Background: a space tug wears a light removable cover of 0.5 mm aluminium sheet, rounded on all edges. The sheet can be rolled along the edges but not round the corners. This piece closes a corner of one hand.

Datum: centre of the corner's curve, on the inner face of the cover's flat end; outward is -x and +y.
- The cover's outline turns through 90 degrees at 220 mm radius; its edges are rolled to 110 mm radius. Joints must end up flush and closed.
- The flat end lies on a frame wall with M4 threads at (-43, 5) and (-65, 5).
- Frame and harness need the end open inside x -33 and y 14.
- A guide cone, 36 mm across, stands at (-97.9, -8.8).
- Loads: its own weight under launch vibration, and handling.
- 24 a year.

A corner curved both ways cannot be rolled, and 24 a year pay for no press tool. I spin a dish over a mandrel and trim a quarter of it on the mill. The same mandrel serves both hands.

The material is 5052 sheet, 0.5 mm thick, the same as the cover, so the edges meet flush, can be butt-welded and disappear under paint. The dish has a flat of 110 mm radius and then a rim curved at 110 mm, which together give the 220 mm outline.

The screws lie only 5 mm inside the quarter's edge. A 5 mm tab past that edge puts 10 mm of sheet between each hole's centre and the border. The holes are 5.5 mm for M4 screws, so a welded cover can still find its threads. The inner corner is cut back to the opening's line, and a round notch of 20 mm radius clears the guide cone by 2 mm.

The model, in CadQuery:

```python
"""Left shell corner."""

import math
import cadquery as cq

SHELL_W = 950
SHELL_H = 750
SHELL_CORNER = 220
SHELL_EDGE = 110
SHELL_T = 0.5
SHELL_FLAT_Y = SHELL_W / 2 - SHELL_CORNER
SHELL_FLAT_Z = SHELL_H / 2 - SHELL_CORNER
SHELL_OPENING = (576, 338, 12)
SHELL_TAB = 5
SHELL_SCREW_Y = (-320, -298, 298, 320)
CONE_CIRCLE = 382
CONE_D = 30
CONES = 8
CORE, WALL_T = 155, 10
WALL_MID = CORE + WALL_T / 2
CLEAR = {3: 3.4, 4: 4.5, 5: 5.5, 6: 6.6}


def polar(radius, angle):
    return radius * math.cos(math.radians(angle)), radius * math.sin(math.radians(angle))


def circle_of(radius, count, start=0):
    return [polar(radius, start + 360 * k / count) for k in range(count)]


CONE_SPOTS = circle_of(CONE_CIRCLE, CONES, 180 / CONES)
SHELL_CONE = CONE_SPOTS[0]
SHELL_CONE_ROOM = CONE_D / 2 + 5


def make_right_shell_corner():
    """A quarter of a spun dish; its flat is screwed to the long wall."""
    flat, rim = SHELL_CORNER - SHELL_EDGE, SHELL_EDGE - SHELL_T
    outer_x, outer_z = polar(SHELL_EDGE, -45)
    inner_x, inner_z = polar(rim, -45)
    dish = (
        cq.Workplane("XZ")
        .moveTo(0, -SHELL_T)
        .lineTo(flat, -SHELL_T)
        .threePointArc((flat + outer_x, rim + outer_z), (SHELL_CORNER, rim))
        .lineTo(SHELL_CORNER - SHELL_T, rim)
        .threePointArc((flat + inner_x, rim + inner_z), (flat, 0))
        .lineTo(0, 0)
        .close()
        .revolve(90, (0, 0), (0, 1))
    )
    tab = cq.Workplane("XY", origin=(0, -SHELL_TAB, -SHELL_T)).box(
        SHELL_CONE[0] - SHELL_FLAT_Y, SHELL_TAB, SHELL_T, centered=False
    )

    # room for the walls and for one of the deck's cones
    room = cq.Workplane("XY", origin=(-SHELL_FLAT_Y, -SHELL_FLAT_Z, 0))
    length, width, radius = SHELL_OPENING
    opening = room.rect(length, width).extrude(SHELL_EDGE, both=True).edges("|Z").fillet(radius)
    cone_room = room.center(*SHELL_CONE).circle(SHELL_CONE_ROOM).extrude(SHELL_EDGE, both=True)

    screws = (
        cq.Workplane("XY")
        .pushPoints([(y - SHELL_FLAT_Y, WALL_MID - SHELL_FLAT_Z) for y in SHELL_SCREW_Y if y > 0])
        .circle(CLEAR[5] / 2)
        .extrude(-SHELL_T)
    )
    return dish.union(tab).cut(opening).cut(cone_room).cut(screws)


right = make_right_shell_corner()
result = right.mirror("YZ")
```
